- Holds one end of two guide rods on an upright steel sheet; a small carriage runs between two such blocks.
- Rods: 8 mm ground, 42 mm apart one above the other, 234 mm long. Datum: midway between their axes, y to the rear.
- Sheet: front face at y +36, with 4.5 mm holes at z ±21, in line with the rods.
- The carriage is 56 mm long and travels 152 mm. That length of rod must stay free, with some room for soft stops.
- A belt 6 mm wide runs past at y 23, its two strands within z ±7.
- A deck edge lies ahead at y −14.
- Loads: up to 60 N on each rod, forward on one and rearward on the other; 20 N downward; 50 N along the rods when the carriage runs into its stop.
- 3,000 a year.

Two rods must stay parallel, so both bores are reamed in one set-up in a milled block of 6061-T6. One shape serves both ends.

At 10 mm thick, two blocks leave 214 mm of rod free: 208 for the carriage and its travel, and 3 at each end for a buffer. The thickness also leaves 3 mm of metal on each side of an M4 thread.

An M4 set screw from the front clamps each rod. Two M4 threads in the rear face, 9.5 mm deep and level with the rods, take screws through the sheet, so the 60 N goes straight into a screw or the sheet's face. Between them the block is cut back to y 14 over z ±11, where the belt passes with 4 mm above and below. The front face at y −10 leaves 6 mm round the bore and clears the deck by 4.

The model, in build123d:

```python
"""Rod block."""

from collections import namedtuple
from build123d import *

UP = (0, 0, 1)
RIGHT = (1, 0, 0)
FRONT = (0, -1, 0)
REAR = (0, 1, 0)
ON, UNDER = (Align.CENTER, Align.CENTER, Align.MIN), (Align.CENTER, Align.CENTER, Align.MAX)
PITCH = {3: 0.5, 4: 0.7, 6.35: 0.907}  # 6.35 is 1/4-28 UNF, the thread of laboratory fluid fittings
TAP_DRILL = {3: 2.5, 4: 3.3, 6.35: 5.5}
SINK_D = 6.8  # for ISO 10642 M3
LEAD_IN = 0.4
BULK_Y = 240
ROD_D = 8
ROD_Y = 204
ROD_GAP = 42
SLIDE_W = 20
BLOCK_T = 10
BLOCK_H = 62


def place(point, way=UP, x=None):
    return Location(Plane(origin=point, x_dir=x, z_dir=way))


def rod(d, z0, z1, mode=Mode.ADD):
    with Locations((0, 0, z0)):
        Cylinder(d / 2, z1 - z0, align=ON, mode=mode)


def outline(plane, points, radius=0):
    """A closed outline with rounded corners: one radius, or one for each corner."""
    radii = radius if isinstance(radius, (list, tuple)) else [radius] * len(points)
    with BuildSketch(plane) as sketch:
        with BuildLine():
            Polyline(*points, close=True)
        make_face()
        for point, r in zip(points, radii):
            if r:
                fillet(sketch.vertices().sort_by_distance((*point, 0))[0], r)
    return sketch.sketch


Holes = namedtuple("Holes", "points way d depth kind through bore", defaults=("drill", False, None))


def far_mouths(holes):
    """Lead-ins where through holes break out."""
    return Holes([tuple(Vector(p) - Vector(holes.way) * holes.depth) for p in holes.points], tuple(-v for v in holes.way), holes.d, 0, "mouth")


def drill(groups):
    for holes in groups:
        with Locations(*[place(p, holes.way) for p in holes.points]):
            if holes.depth:
                rod(holes.d, -holes.depth, 0, Mode.SUBTRACT)
            if holes.kind == "tap" and not holes.through:
                rod(TAP_DRILL[holes.d], -holes.depth - 3 * PITCH[holes.d], 0, Mode.SUBTRACT)
            if holes.kind in ("ream", "mouth"):
                Cone(holes.d / 2, holes.d / 2 + LEAD_IN, LEAD_IN, align=UNDER, mode=Mode.SUBTRACT)
            if holes.kind == "sunk":
                Cone(holes.d / 2, SINK_D / 2, (SINK_D - holes.d) / 2, align=UNDER, mode=Mode.SUBTRACT)
            if holes.bore:
                rod(holes.bore[0], -holes.bore[1], 0, Mode.SUBTRACT)


ROD_ZS = (-ROD_GAP / 2, ROD_GAP / 2)
BLOCK_BACK, BLOCK_NOTCH = BULK_Y - ROD_Y, (14, 11)
BLOCK_BORES = [Holes([(BLOCK_T / 2, 0, z) for z in ROD_ZS], RIGHT, ROD_D, BLOCK_T, "ream", True)]
BLOCK_MOUTHS = [far_mouths(BLOCK_BORES[0])]
BLOCK_FRONT_HOLES = [Holes([(0, -SLIDE_W / 2, z) for z in ROD_ZS], FRONT, 4, SLIDE_W / 2 - ROD_D / 2 + 1, "tap", True)]
BLOCK_REAR_HOLES = [Holes([(0, BLOCK_BACK, z) for z in ROD_ZS], REAR, 4, 9.5, "tap")]


def block_plan():
    """The belt passes through the notch."""
    (y, z), h = BLOCK_NOTCH, BLOCK_H / 2
    corners = [(-SLIDE_W / 2, -h), (BLOCK_BACK, -h), (BLOCK_BACK, -z), (y, -z), (y, z), (BLOCK_BACK, z), (BLOCK_BACK, h), (-SLIDE_W / 2, h)]
    return outline(Plane.YZ, corners, (0, 0, 0, 7, 7, 0, 0, 0))


with BuildPart() as block:
    extrude(block_plan(), BLOCK_T / 2, both=True)
    drill(BLOCK_BORES + BLOCK_MOUTHS + BLOCK_FRONT_HOLES + BLOCK_REAR_HOLES)

result = block.part
```
